The last reducer of a palletizing robot turns the gripper. This flange joins the two. The datum is the reducer's output face, looking down along its axis.

- Reducer: a 40 mm spigot, 5 mm high; nine M10 threads, 19 mm deep, on a 62 mm circle, the first at 0 degrees; a grease outlet of 4 mm at 45 mm radius, at 180 degrees.
- Gripper side to ISO 9409-1-125-6-M10: 160 mm outside, 80 mm pilot bore, six M10 threads on a 125 mm circle, one 10 mm pin at 0 degrees. Grippers have a pilot up to 4 mm high.
- Old grease must be let out from the side with the gripper on.
- A 10 mm gauge pin must find the axis's zero from the side.
- Loads: 160 kg, 1.03 kN m turning, 2 kN m tilting in a crash.
- No more than 30 mm thick. 400 a year.

Two screw patterns have to share one disc. The nine screws to the reducer go in from below, through 9.5 mm of metal, and their heads lie inside the 80 mm pilot bore. That bore is 15.5 mm deep: 10 for the heads and 5.5 for a gripper's pilot of 4. The disc is therefore 25 mm thick.

At full torque the inner screws share 1,030 / 0.031 = 33 kN by friction, or 3.7 kN each. C45 steel stands the pressure under their heads and gives wear-resistant threads for gripper changes. The disc is turned from bar, then drilled, tapped and reamed in a jig.

A 4 mm hole from the top meets the reducer's grease outlet. It runs into a plugged M8 hole from the rim, 3 mm outside the pilot bore. The gauge pin's hole enters the rim at 120 degrees. Both side holes pass between the six gripper screws. The top has a 5.5 mm deep socket for the reducer's spigot. The disc goes on with flange sealant, which keeps grease from leaking out between the faces.

CAD program (build123d, mm):

```python
"""Tool flange."""

import math
from collections import namedtuple
from build123d import *

LEAD = 0.6  # lead-in chamfer
TIGHT = 0.03  # comes off the hole that holds the dowel
PITCH = {3: 0.5, 4: 0.7, 5: 0.8, 6: 1, 8: 1.25, 10: 1.5, 12: 1.75, 16: 2, 20: 2.5}
TAP_DRILL = {3: 2.5, 4: 3.3, 5: 4.2, 6: 5, 8: 6.8, 10: 8.5, 12: 10.2, 16: 14, 20: 17.5}
CLEAR = {3: 3.4, 4: 4.5, 5: 5.5, 6: 6.6, 8: 9, 10: 11, 12: 13.5, 16: 17.5, 20: 22}
DRILL_POINT, JIG_POINT = 140, 118  # carbide, and HSS for the gauge pin's hole


def polar(radius, angle, centre=(0, 0)):
    return centre[0] + radius * math.cos(math.radians(angle)), centre[1] + radius * math.sin(math.radians(angle))


def ring(diameter, count, start=0, centre=(0, 0)):
    return [polar(diameter / 2, start + 360 * k / count, centre) for k in range(count)]


Reducer = namedtuple("Reducer", "body_z flange_z seat_z top body flange spigot bore core circle count screw pilot sun planet o_ring")
HAND_REDUCER = Reducer(5, 20, 40, 70, 126, 160, 126, 112, 98, 145, 12, 6, 40, 14, 38, (130, 2))  # RV-42N class
PILOT_LENGTH = 5
HAND_OUTPUT = ring(62, 9)  # M10
HAND_GREASE = 45
HAND_WAY = 4
MASTER = 10
MASTER_DEPTH = 15
MASTER_FLANGE = 120
TOOL_FLANGE, TOOL_THICKNESS, TOOL_PILOT, TOOL_CIRCLE = 160, 25, 80, 125  # ISO 9409-1-125-6-M10, with its 10 mm dowel
TOOL_SCREWS, TOOL_DOWEL, TOOL_GRIP = ring(TOOL_CIRCLE, 6, 30), polar(TOOL_CIRCLE / 2, 0), 9.5
TOOL_DOWEL_SIZE, DOWEL_HOLE = (10, 24), 14


def half_section(*points):
    """The face to revolve about z, through points (radius, z); a third number chamfers that corner."""
    outline = []
    for before, point, after in zip(points[-1:] + points[:-1], points, points[1:] + points[:1]):
        here = Vector(point[0], 0, point[1])
        ways = [(Vector(other[0], 0, other[1]) - here).normalized() for other in (before, after)]
        outline += [here + way * point[2] for way in ways] if len(point) > 2 else [here]
    return Face(Wire.make_polygon(outline))


def point_depth(diameter, point=DRILL_POINT):
    return diameter / 2 / math.tan(math.radians(point / 2))


def drill_depth(size, depth):
    """A blind thread is drilled three pitches deeper."""
    return depth + 3 * PITCH[size]


class Thread(BasePartObject):
    """A tapped hole below the location: blind, through, or drilled on to deep."""

    def __init__(self, size, depth, through=False, deep=None):
        core, deep = TAP_DRILL[size], deep or drill_depth(size, depth)
        below = [(0, -depth)] if through else [(core / 2, -depth), (core / 2, -deep), (0, -deep - point_depth(core))]
        super().__init__(Solid.revolve(half_section((0, 1), (size / 2, 1), (size / 2, -depth), *below), 360, Axis.Z), mode=Mode.SUBTRACT)


class Drilled(BasePartObject):
    """A drilled hole below the location, which ends in the drill's point."""

    def __init__(self, diameter, depth, over=0, point=DRILL_POINT):
        r = diameter / 2
        super().__init__(Solid.revolve(half_section((0, over), (r, over), (r, -depth), (0, -depth - point_depth(diameter, point))), 360, Axis.Z), mode=Mode.SUBTRACT)


def top(z, at=(0, 0)):
    return Plane((*at, z))


def under(z, at=(0, 0)):
    """A plane that looks down; its y runs the other way."""
    return Plane((*at, z), x_dir=(1, 0, 0), z_dir=(0, 0, -1))


def tops(z, points):
    return Locations(*[top(z, p) for p in points])


def unders(z, points):
    return Locations(*[under(z, p) for p in points])


def radial(radius, angle, z):
    """A plane that looks out from the z axis."""
    return Plane((*polar(radius, angle), z), x_dir=(0, 0, 1), z_dir=(*polar(1, angle), 0))


def grease_depth(nipple, way):
    """How deep the drain is drilled: from its mouth on the rim to just past the grease way at this radius."""
    return round(math.hypot(nipple.origin.X, nipple.origin.Y) - way + 1)


FLANGE_DRAIN, FLANGE_MASTER = (radial(TOOL_FLANGE / 2, angle, -TOOL_THICKNESS / 2) for angle in (180, MASTER_FLANGE))

socket, pilot = HAND_REDUCER.pilot / 2, TOOL_PILOT / 2
with BuildPart() as flange:
    revolve(half_section((0, -PILOT_LENGTH - 0.5), (socket, -PILOT_LENGTH - 0.5), (socket, 0, LEAD), (TOOL_FLANGE / 2, 0, 1), (TOOL_FLANGE / 2, -TOOL_THICKNESS, 1),
                         (pilot, -TOOL_THICKNESS, LEAD), (pilot, -TOOL_GRIP), (0, -TOOL_GRIP)), Axis.Z)
    with tops(0, HAND_OUTPUT):
        Drilled(CLEAR[10], TOOL_GRIP)
    with unders(-TOOL_THICKNESS, TOOL_SCREWS):
        Thread(10, TOOL_THICKNESS, through=True)
    with unders(-TOOL_THICKNESS, [TOOL_DOWEL]):
        Drilled(TOOL_DOWEL_SIZE[0] - TIGHT, DOWEL_HOLE)
    with tops(0, [(-HAND_GREASE, 0)]):
        Drilled(HAND_WAY, TOOL_THICKNESS / 2)
    with Locations(FLANGE_DRAIN):
        Thread(8, 12, deep=grease_depth(FLANGE_DRAIN, HAND_GREASE))
    with Locations(FLANGE_MASTER):
        Drilled(MASTER, MASTER_DEPTH, point=JIG_POINT)

result = flange.part
```
